Small hinges on an unmanned aircraft, twelve in its clamps and four in its leg latches, all need the same removable pivot.

- Holes: 4 H7, reamed, through a stack 14.4 mm wide. The middle piece is 8 to 10 mm wide, with a cheek on each side.
- Worst load: 450 N across the pin, from the middle piece to both cheeks.
- It must turn freely by hand and not work loose in vibration.
- It is fitted from one side and secured on the other with a DIN 6799 clip of size 3.2, which is 0.6 mm thick.
- Rain and mud; no lubrication.
- 1,600 a year.

With 1,600 a year and only round features, this is a bar-turned part. 303 stainless cuts cleanly and resists the rain without plating.

The shank is 3.96 mm, so all running clearance comes off the pin and every hole keeps one standard reamer. In double shear 450 N gives 450 / (2 x 12.3) = 18 MPa. Bending governs: spread over the middle piece and the cheeks, the load makes 450 x 14.4 / 8 = 810 N mm, and on a section modulus of 6.1 mm³ that is 133 MPa. Annealed 303 yields at about 205 MPa, a factor of 1.5. The diameter is therefore sufficient but not generous, and the hole size sets it.

A head of 7 mm by 1.5 mm stops the pin on one side. The clip's groove starts 14.5 mm below the head, which, with the clip's own 0.1 mm of play in it, leaves the stack 0.2 mm to turn in. It is 3.2 mm in diameter and 0.7 mm wide, and lies outside the cheeks, so the weakened section carries no shear. Beyond it the shank runs on for 1.5 mm to back the clip, the last 0.4 mm chamfered to find the holes.

The model, in build123d:

```python
"""Clamp pin."""

from build123d import *

LEAD_IN = 0.4
PIN_D = 4
CLAMP_GRIP = 14.4


def shape(points, mode=Mode.ADD):
    area = sum(a[0] * b[1] - a[1] * b[0] for a, b in zip(points, [*points[1:], points[0]]))
    Polygon(*(points if area > 0 else points[::-1]), align=None, mode=mode)


def turned(*profile):
    """Revolves (radius, z) points about z into the open part."""
    with BuildSketch(Plane.XZ) as section:
        shape(list(profile))
    revolve(section.sketch, Axis.Z)


PIN_HEAD_D, PIN_HEAD_H, PIN_PLAY, CLIP_GROOVE_D, CLIP_GROOVE_W, PIN_TIP = 7, 1.5, 0.1, 3.2, 0.7, 1.5  # groove for DIN 6799 3.2
grip = CLAMP_GRIP

r, groove = PIN_D / 2 - 0.02, -grip - PIN_PLAY
end = groove - CLIP_GROOVE_W - PIN_TIP
with BuildPart() as pin:
    turned((0, PIN_HEAD_H), (PIN_HEAD_D / 2 - LEAD_IN, PIN_HEAD_H), (PIN_HEAD_D / 2, PIN_HEAD_H - LEAD_IN), (PIN_HEAD_D / 2, 0), (r, 0), (r, groove), (CLIP_GROOVE_D / 2, groove),
           (CLIP_GROOVE_D / 2, groove - CLIP_GROOVE_W), (r, groove - CLIP_GROOVE_W), (r, end + LEAD_IN), (r - LEAD_IN, end), (0, end))

result = pin.part
```
